Design the lower shell of a toy's remote control. It holds two AA cells, carries the circuit board against a child's key presses and closes the case.

Datum: the remote's centre, on the joint with the top shell, z up, y towards the nose. The outline there is 111 x 59 mm. Depth is limited to 21 mm.

- Board: underside at z = 1.4.
- Top shell: four 4.8 mm bosses for 2.3 x 8 screws end at z = -3, at (±9, 46.4) and (±22.3, -22.3).
- Emitter: 3 mm, lying on the joint, with its 3.8 mm flange at y = 50.2.
- Cells: 14.3 x 50.3 mm, side by side at 15 mm pitch, with 4.5 mm for a spring at each minus end. Contacts are 0.4 mm strip, 6 mm wide, with 3.2 mm tags.
- Door: 33.2 x 58.4 x 1.4 mm, with one 4 mm hook at the nose end. At the tail end a tab, 8.4 mm wide, runs on to 38.5 mm from the bay's centre, which is at y = -6. It holds a captive 2.3 x 8 screw 34.3 mm tailward of that centre.

A reversed cell must make no contact. A cell's nub is at least 1 mm high and at most 5.5 mm wide.

The cells take most of the depth, so the bay is moulded into the shell and its roof also carries the board. One ABS moulding does it all: the cavity forms the bay and screw wells, the core the inside.

The bay is 17 mm deep in a shell of 18.6 mm, which leaves room above it for a 1.1 mm roof and short posts. Ten posts of 2.4 mm support the board, six of them on that roof, so a pressed key does not bend it.

Beside each contact two ribs stand 0.7 mm proud, 8.2 mm apart. A nub passes between them; a flat cell base stops short. Slots in the bay's roof pass the contacts' tags, which are bent over behind it.

A cell can lie up to 1.2 mm off the contact's middle. Ribs 6.4 mm apart would leave a 5.5 mm nub only 0.45 mm on each side, and it could catch on one; 8.2 mm leaves 1.35 mm. A reversed cell that lies as far off still bears on both ribs: the farther one begins 5.3 mm from the cell's axis, and the cell's radius is 7.15 mm.

The lips that hold each contact's foot run out from the ribs. They are 0.6 mm thick and stand 0.68 mm proud, so the ribs stop the cell first. Lips of 0.9 mm would stand 0.98 mm proud, and a 1 mm nub would reach the contact by only 0.02 mm, while the contact can give way by up to 0.14 mm. With their draft the ribs stand up to 0.78 mm proud where the cell's shoulder meets them. The nub therefore reaches 0.22 mm, which is 0.08 mm more than the contact can give way.

Four wells sink the screw heads and meet the top shell's bosses. The two lower wells stand free of the side, so webs tie them to the wall. The outer edge has a 7 mm radius to suit a palm.

The part in CadQuery (millimetres):

```python
"""Remote back, on the brief's datum. The bay's functions draw it the other way up, on its roof at z = 0 and opening upward; in_place turns it over into place."""

import math
import cadquery as cq

THIN = 1.1  # walls and roof of the cell bay
DRAFT = 0.7
GAP = 0.15  # round the door
SCREW = (2.3, 8, 4.4, 1.9)
WELL_WALL, WELL_FLOOR = 1.0, 1.6
BOARD_T = 1.2
CELL_D, CELL_L, CELL_PITCH = 14.3, 50.3, 15  # IEC R6 (AA)
CONTACT_T, CONTACT_W, CONTACT_H, BRIDGE_H = 0.4, 6, 12, 2
TAG_W = 3.2
GUARD_T, GUARD_PROUD, GUARD_GAP = 1.3, 0.7, 8.2  # ribs beside each contact: a cell's nub, 1 high or more, passes between them even if the cell lies to one side, and its flat base does not
SPRING_FITTED = 4.5
BAY_L, BAY_DEEP, CELL_UP, DOOR_T = CELL_L + SPRING_FITTED + 2 * CONTACT_T, 17, 7.6, 1.4
DOOR_SCREW, DOOR_SEAT, HOOK_W = -BAY_L / 2 - 6.5, 13.4, 4
CELL_XS = (-CELL_PITCH / 2, CELL_PITCH / 2)
CELL_RIBS = (-20, 0, 20)
REMOTE_HALF = [(0, 55.5), (15, 51.8), (25.2, 40.5), (29, 26), (29.5, 10), (28.2, -14), (25.4, -36), (16.8, -51), (0, -55.5)]
REMOTE_FACE = 6
REMOTE_BACK = -18.6
REMOTE_WALL = 1.6
REMOTE_EDGES = (2.6, 7)  # face, back
EMITTER_Y = 50.2
MAT_ROOM = 1.8
REMOTE_BAY_Y = -6
REMOTE_BOARD_AT = REMOTE_FACE - REMOTE_WALL - MAT_ROOM - BOARD_T
REMOTE_POSTS = [(s * x, y) for x, y in ((11, 12), (11, -8), (11, -28), (9.5, 30), (10, -42)) for s in (-1, 1)]
LED_D = 3
LED_FLANGE = 3.8
REMOTE_SCREWS, REMOTE_JOINT = [(s * x, y) for x, y in ((9, 46.4), (22.3, -22.3)) for s in (-1, 1)], -3


def spread(height, draft):
    """How far a drafted wall leans out over a height."""
    return abs(height) * math.tan(math.radians(draft))


def slab(x0, x1, y0, y1, h0, h1):
    """A block from h0 to h1."""
    return (
        cq.Workplane("XY", origin=((x0 + x1) / 2, (y0 + y1) / 2, h0))
        .rect(abs(x1 - x0), abs(y1 - y0))
        .extrude(h1 - h0)
    )


def rib(x0, x1, y0, y1, root, tip, draft=DRAFT):
    """A drafted block that has the given size at its tip and widens towards its root."""
    w, d, wide = abs(x1 - x0), abs(y1 - y0), 2 * spread(tip - root, draft)
    return (
        cq.Workplane("XY", origin=((x0 + x1) / 2, (y0 + y1) / 2, root))
        .rect(w + wide, d + wide)
        .workplane(offset=tip - root)
        .rect(w, d)
        .loft(ruled=True)
    )


def turned(at, profile):
    """A profile of (radius, height), revolved about the vertical through at."""
    return (
        cq.Workplane("XZ", origin=(*at, 0))
        .polyline(profile)
        .close()
        .revolve(360, (0, 0, 0), (0, 1, 0))
    )


def pin(at, d, root, tip, draft=DRAFT):
    """A drafted pin: d at its tip."""
    return turned(at, [(0, root), (d / 2 + spread(tip - root, draft), root), (d / 2, tip), (0, tip)])


def boss(at, root, tip):
    return pin(at, 2 * SCREW[0] + 0.2, root, tip, 0.6)


def pilot(at, tip, floor, lead=0.3):
    """The cored hole in which a screw forms its thread, with a lead-in chamfer at its mouth."""
    r = (0.8 * SCREW[0] - 0.02 * abs(floor - tip)) / 2
    way, wide = math.copysign(lead, floor - tip), r + spread(floor - tip, 0.55)
    return turned(at, [(0, tip - way), (wide + lead, tip - way), (wide + lead, tip), (wide, tip + way), (r, floor), (0, floor)])


def well(at, mouth, foot):
    """The tube that sinks a screw's head, down to the boss that it stands on."""
    return pin(at, SCREW[2] + 0.6 + 2 * WELL_WALL, mouth, foot, 0.6)


def well_hole(at, mouth, foot):
    way = math.copysign(1, foot - mouth)
    r, shank, floor = SCREW[2] / 2 + 0.3, SCREW[0] / 2 + 0.15, foot - way * WELL_FLOOR
    end = foot + way * 0.01
    return turned(at, [(0, mouth), (r + spread(floor - mouth, 0.6), mouth), (r, floor), (shank, floor), (shank, end), (0, end)])


def door(grow, h0, h1):
    """The door's outline, with the tab for its screw, from h0 to h1."""
    x, y, tab = CELL_PITCH + 1.6 + grow, BAY_L / 2 + 1.4 + grow, 4.2 + grow
    panel = slab(-x, x, -y, y, h0, h1).edges("|Z").fillet(1.5)
    return panel.union(slab(-tab, tab, DOOR_SCREW - tab, 0, h0, h1).edges("|Z and <Y").fillet(tab - 0.2))


def bay_block(grow, root, tip):
    x, y = CELL_PITCH + 0.15 + grow, BAY_L / 2 + 0.05 + grow
    return rib(-x, x, -y, y, root, tip)


def hook_window():
    """A notch in the tub's rim, which runs on under the shell's wall."""
    w, ledge = HOOK_W / 2 + 0.2, BAY_DEEP - DOOR_T
    return slab(-w, w, BAY_L / 2 - 0.3, BAY_L / 2 + 4.4, ledge - 1.8, ledge + 0.05)


def bay_tub():
    """The tub, the frame under the door and the boss for its screw."""
    ledge = BAY_DEEP - DOOR_T
    return (
        bay_block(THIN, BAY_DEEP - 0.5, -THIN)
        .union(door(1.3, ledge - 1.4, BAY_DEEP - 0.5))
        .union(pin((0, DOOR_SCREW), 10, ledge, DOOR_SEAT - 1.4))
        .union(boss((0, DOOR_SCREW), DOOR_SEAT, DOOR_SEAT - 8.7))
    )


def bay_room():
    """What the cells, the contacts and the door take up."""
    legs = [(x, end) for x in CELL_XS for end in (-1, 1)]
    room = bay_block(0, BAY_DEEP + 1, 0)
    for x, end in legs:
        for s in (-1, 1):  # beside each contact, a guard against a reversed cell, and a lip that holds the contact against the end wall
            edge, guard, face = x + s * CONTACT_W / 2, x + s * GUARD_GAP / 2, BAY_L / 2 - CONTACT_T
            room = room.cut(rib(guard, guard + s * GUARD_T, end * (face - GUARD_PROUD), end * (face + 2), -1, CONTACT_H - BRIDGE_H - 0.2, 0.55))
            room = room.cut(slab(edge - s * 0.9, guard + s * 0.4, end * (face - 0.68), end * (face - 0.08), -1, 3))  # less proud than the guard, so that it never stops a cell
    for y in CELL_RIBS:  # the cells lie on these ribs and between their noses
        nose = (
            cq.Workplane("XZ", origin=(0, y, 0))
            .polyline([(-1.5, -1), (1.5, -1), (0.5, 3.6), (-0.5, 3.6)])
            .close()
            .extrude(0.75, both=True)
        )
        room = room.cut(nose).cut(slab(-30, 30, y - 0.75, y + 0.75, -1, CELL_UP - CELL_D / 2))
    room = (
        room.union(door(GAP, BAY_DEEP - DOOR_T, BAY_DEEP + 1))
        .union(cq.Workplane("XY", origin=(0, DOOR_SCREW, DOOR_SEAT)).circle(7.5 / 2).extrude(BAY_DEEP - DOOR_SEAT))
        .union(pilot((0, DOOR_SCREW), DOOR_SEAT, DOOR_SEAT - 7.4))
        .union(hook_window())
    )
    for x, end in legs:
        room = room.union(slab(x - TAG_W / 2 - 0.2, x + TAG_W / 2 + 0.2, end * (BAY_L / 2 - 1), end * (BAY_L / 2 + 0.05), -3, 0))
    return room


def in_place(bay):
    """Turns the bay over into the remote."""
    return bay.rotate((0, 0, 0), (0, 1, 0), 180).translate((0, REMOTE_BAY_Y, REMOTE_BACK + BAY_DEEP))


def remote_outline():
    """A closed spline, which is level at its first point."""
    points = [*REMOTE_HALF, *[(-x, y) for x, y in reversed(REMOTE_HALF) if x], REMOTE_HALF[0]]
    return cq.Workplane("XY").spline(points, tangents=[(1, 0), (1, 0)], scale=False, makeWire=True).val()


def grown(wire, by):
    """The remote's outline, stretched outward."""
    if not by:
        return wire
    box = wire.BoundingBox()
    fx, fy, c = 1 + 2 * by / box.xlen, 1 + 2 * by / box.ylen, box.center
    return wire.transformGeometry(cq.Matrix([[fx, 0, 0, c.x * (1 - fx)], [0, fy, 0, c.y * (1 - fy)], [0, 0, 1, 0], [0, 0, 0, 1]]))


def remote_body(wall=0.0):
    """The back's half, or what lies inside a wall of it."""
    root, end = (1 if wall else 0), REMOTE_BACK + wall
    wide = grown(remote_outline(), -wall)
    narrow = grown(wide, -spread(end - root, 1))
    half = cq.Solid.makeLoft([wide.translate(cq.Vector(0, 0, root)), narrow.translate(cq.Vector(0, 0, end))], True)
    return cq.Workplane(obj=half).faces("<Z").edges().fillet(REMOTE_EDGES[1] - wall)


skin = remote_body(REMOTE_WALL / 2)
back = remote_body().cut(remote_body(REMOTE_WALL)).union(in_place(bay_tub()))
for x, y in REMOTE_POSTS:  # these carry the board
    on_bay = abs(y - REMOTE_BAY_Y) < BAY_L / 2
    back = back.union(pin((x, y), 2.4, REMOTE_BACK + (BAY_DEEP + 1 if on_bay else 1), REMOTE_BOARD_AT))
back = back.cut(in_place(bay_room()))

# the seat of the infrared lamp
back = back.union(rib(-3.2, 3.2, EMITTER_Y - 1.1, EMITTER_Y + 2, -20, 0, 0.55).intersect(skin))
for d, y0, y1 in ((LED_D + 0.1, EMITTER_Y - 3, 58), (LED_FLANGE + 0.2, EMITTER_Y - 0.05, EMITTER_Y + 1.05)):
    back = back.cut(cq.Workplane("XZ", origin=(0, y0, 0)).circle(d / 2).extrude(y0 - y1))

for x, y in REMOTE_SCREWS[2:]:  # webs from the lower wells to the wall
    back = back.union(rib(x, 1.4 * x, y - 2.4, y + 2.4, REMOTE_BACK - 1, REMOTE_JOINT - 0.2).intersect(skin))
for at in REMOTE_SCREWS:
    back = back.union(well(at, REMOTE_BACK - 1, REMOTE_JOINT).intersect(skin))
for at in REMOTE_SCREWS:
    back = back.cut(well_hole(at, REMOTE_BACK - 1, REMOTE_JOINT))

result = back
```
